One of two mirrored fingers that pull tape cartridges out of their slots and push them into drives.

Origin: the finger's pivot, a 4.2 mm steel post between two plates 17 mm apart. Heights are from the lower plate.
- Cartridge side: 3 mm outward. Its notch lies 36.2 to 43.2 mm forward, is 3 mm deep, and is open up to height 6.9.
- Drive: an 18-tooth pinion, module 0.6, axis 42.6 mm inward, teeth at heights 2 to 8.
- Swing: 6 degrees open from the hold, and 5 degrees shut when empty, against a 4.2 mm post 11 mm forward and 19 mm inward.
- A light spring to the other finger pulls at 12 mm forward, 34 mm inward, height 9.5.
- Open, it clears the cartridge. Shut, it enters a drive mouth whose edge is 7.5 mm outward, and pushes squarely with its end.
- Worst pull in a jam: 30 N.
- No lubrication; 1,500 a year.

Hook, gear teeth, spring peg and stop can all be one moulding, and acetal runs dry on the steel post. A metal finger would need a bush to do the same.

The hook reaches 2.2 mm into the 3 mm notch. It grips slightly outward of the pivot, so pulling tends to shut the finger. In a jam, 30 N acts 2.1 mm from the hook's root, which is 4.5 x 3.7 mm: 63 / 10.3 = 6 MPa, low for acetal. Opened by 6 degrees, the hook clears the cartridge by 1.8 mm.

The tail is an eight-tooth sector of a 124-tooth gear. Its 37.2 mm pitch radius plus the pinion's 5.4 mm makes the given 42.6 mm. The whole swing uses under four teeth.

The nose is cut at 5 degrees, so it stands square when the finger is shut. The outside then lies 3.5 mm inside the drive's mouth. The boss is 16.7 mm tall, which keeps the finger upright with 0.3 mm of end play.

The model, in CadQuery:

```python
"""Near finger. Its pivot stands at x = -31, y = -48, and the lower plate's upper face lies at z = 89; -x is forward, -y outward."""

import math
import cadquery as cq

SHEET = 1.5
STANDOFF_D = 4.2
DRAFT = 0.5
JAW_LOW = 87.5
JAW_GAP = 17
HOOK_FACE = -69
HOOK_NOSE = -73
JAW_HIGH = JAW_LOW + SHEET + JAW_GAP
PIVOT_X = -31
PIVOT_Y = 48
FINGER_OUTSIDE = 55.5
GRIP_SHUT = -5
PIVOT_HOLE, STOP_POST, STOP_ARM_R = STANDOFF_D + 0.15, (-42, -29), 2
MODULE = 0.6
SECTOR_TEETH = 124
BACKLASH = 0.12
SECTOR_Z, SECTOR_T, SPRING_X, SPRING_Y, SPRING_Z = 92, 3, -43, 14, 98.5


def polar(r, angle, about=(0, 0)):
    return about[0] + r * math.cos(math.radians(angle)), about[1] + r * math.sin(math.radians(angle))


def level(z):
    return cq.Workplane("XY", origin=(0, 0, z))


def hull(z, a, ra, b, rb):
    """Two circles and the tangents between them."""
    way = math.degrees(math.atan2(b[1] - a[1], b[0] - a[0]))
    spread = math.degrees(math.acos((ra - rb) / math.dist(a, b)))
    return (
        level(z)
        .moveTo(*polar(ra, way + spread, a))
        .threePointArc(polar(ra, way + 180, a), polar(ra, way - spread, a))
        .lineTo(*polar(rb, way - spread, b))
        .threePointArc(polar(rb, way, b), polar(rb, way + spread, b))
        .close()
    )


def gear(z, teeth, about, first, count, module=MODULE):
    """Involute teeth of 20 degrees, the first one pointing along `first`; `count` of them make a sector."""
    pitch = module * teeth / 2
    base, root, tip = pitch * math.cos(math.radians(20)), pitch - 1.25 * module, pitch + module
    middle, gap = (root + tip) / 2, 360 / teeth

    def involute(r):
        a = math.acos(base / r)
        return math.tan(a) - a

    def half(r):
        return math.degrees((math.pi * module / 2 - BACKLASH) / (2 * pitch) + involute(pitch) - involute(r))

    sector = level(z).moveTo(*polar(root, first - half(root), about))
    for k in range(count):
        mid = first + k * gap
        if k:
            sector = sector.lineTo(*polar(root, mid - half(root), about))
        sector = (
            sector
            .threePointArc(polar(middle, mid - half(middle), about), polar(tip, mid - half(tip), about))
            .lineTo(*polar(tip, mid + half(tip), about))
            .threePointArc(polar(middle, mid + half(middle), about), polar(root, mid + half(root), about))
        )
    return sector.lineTo(*polar(4, first + 90, about)).lineTo(*polar(4, first - 70, about)).close()


def nose(y):
    return HOOK_NOSE + (y + 48.8) * math.tan(math.radians(GRIP_SHUT)), y


def finger_moulding():
    """The hook enters the side notch of an LTO cartridge. Shut empty, its nose stands square, fits a drive's mouth and pushes the cartridge home.
    The tail is a toothed sector, and an arm beside it shuts on a post."""
    pivot, gap = (PIVOT_X, -PIVOT_Y), 360 / SECTOR_TEETH
    bottom, top = JAW_LOW + SHEET, JAW_HIGH - 0.3
    blade = [
        (-50, -52), nose(-52), nose(-54), (-71, -FINGER_OUTSIDE),
        (-50, -FINGER_OUTSIDE), (-22, -53.5), (-22, -50.5),
    ]
    hook = [(HOOK_FACE, -53), (HOOK_FACE, -48.8), nose(-48.8), nose(-53)]
    reach, bearing = math.dist(pivot, STOP_POST), math.atan2(STOP_POST[1] - pivot[1], STOP_POST[0] - pivot[0])
    stop = polar(reach, math.degrees(bearing + math.asin((STOP_ARM_R + STANDOFF_D / 2) / reach)) - GRIP_SHUT, pivot)

    return (
        level(SECTOR_Z).polyline(blade).close().extrude(top - SECTOR_Z, taper=2 * DRAFT)
        .union(level(bottom).polyline(blade).close().extrude(SECTOR_Z - bottom))
        .union(level(SECTOR_Z).moveTo(*pivot).circle(9.6 / 2).extrude(top - SECTOR_Z, taper=2 * DRAFT))
        .union(level(bottom).moveTo(*pivot).circle(9.6 / 2).extrude(SECTOR_Z - bottom))
        .union(level(bottom).polyline(hook).close().extrude(SECTOR_Z + 1.5 - bottom))
        .union(gear(SECTOR_Z, SECTOR_TEETH, pivot, 90 - 4 * gap, 8).extrude(SECTOR_T))
        .union(
            hull(SECTOR_Z, (SPRING_X, -SPRING_Y), 2.5, (PIVOT_X - 1, -24), 3.5)
            .extrude(SECTOR_T, taper=2 * DRAFT)
        )
        .union(hull(SECTOR_Z, pivot, STOP_ARM_R, stop, STOP_ARM_R).extrude(SECTOR_T))
        .union(
            level(SECTOR_Z + SECTOR_T).moveTo(SPRING_X, -SPRING_Y).circle(3.1 / 2)
            .extrude(SPRING_Z + 3.5 - SECTOR_Z - SECTOR_T, taper=2 * DRAFT)
        )
    )


pivot_hole = level(JAW_HIGH).moveTo(PIVOT_X, -PIVOT_Y).circle(PIVOT_HOLE / 2).extrude(-(JAW_GAP + 1))

result = finger_moulding().cut(pivot_hole)
```
